A rover's wheel axle has a hollow end into which the gearbox shaft is keyed. The keyway cuts right through one side of the hollow wall, so under torque the wall could spread and let the key go. Stop that.

Distances run from the axle's end face.
- Hollow end: 16 mm outside, 12 mm bore, 12 mm long up to a shoulder.
- Slot: 4 mm wide, over the whole length.
- Key: its outer corners reach 7.8 mm from the axis.
- The gearbox's fixed pilot faces the axle's end, 6 mm away.
- The surrounding housing bore is 44 mm or more, but fixed screw heads near the axle's end come within 14 mm of the axis.

Peak torque is 12 N m, in both directions. The bearings go on over this end first. The drive is greased inside, and isn't taken apart at this joint. Four a year.

A closed ring round the slotted end holds it together and covers the key. I turn it from C45, zinc-plate it and bond it on after the bearings are in place.

It is 12 mm long, from the shoulder to the axle's end, so the 6 mm gap to the gearbox remains. The bore is 16.04 mm: 0.04 mm of play for the adhesive. The key's corners stay 0.2 mm inside it. The bore's edges are relieved so that it starts easily.

The outside is 21 mm, which gives a wall of about 2.5 mm and leaves 3.5 mm to the screw heads. At the gearbox shaft's 6 mm radius, 12 N m makes a key force of 2,000 N. If the ring took all of that as hoop pull, it would see 2,000 / (2.5 x 12) = 67 MPa, low for this steel.

CAD program (OpenSCAD, mm):

```openscad
// Axle collar. Bonded over the axle's slotted end, it keeps the slot from spreading and the key in its keyway.

$fn = 96;

BOND = 0.04;

QUILL_D = 16;
COLLAR_L = 12;
COLLAR_SEAT = (QUILL_D + BOND) / 2;
COLLAR_PROFILE = [
    [8.5, 0],
    [10.2, 0],
    [10.5, 0.3],
    [10.5, COLLAR_L - 0.3],
    [10.2, COLLAR_L],
    [8.5, COLLAR_L],
    [COLLAR_SEAT, COLLAR_L - 0.5],
    [COLLAR_SEAT, 0.5]
];

// Revolves (radius, z) points about z.
module turned(profile) {
    rotate_extrude()
        polygon(profile);
}

turned(COLLAR_PROFILE);
```
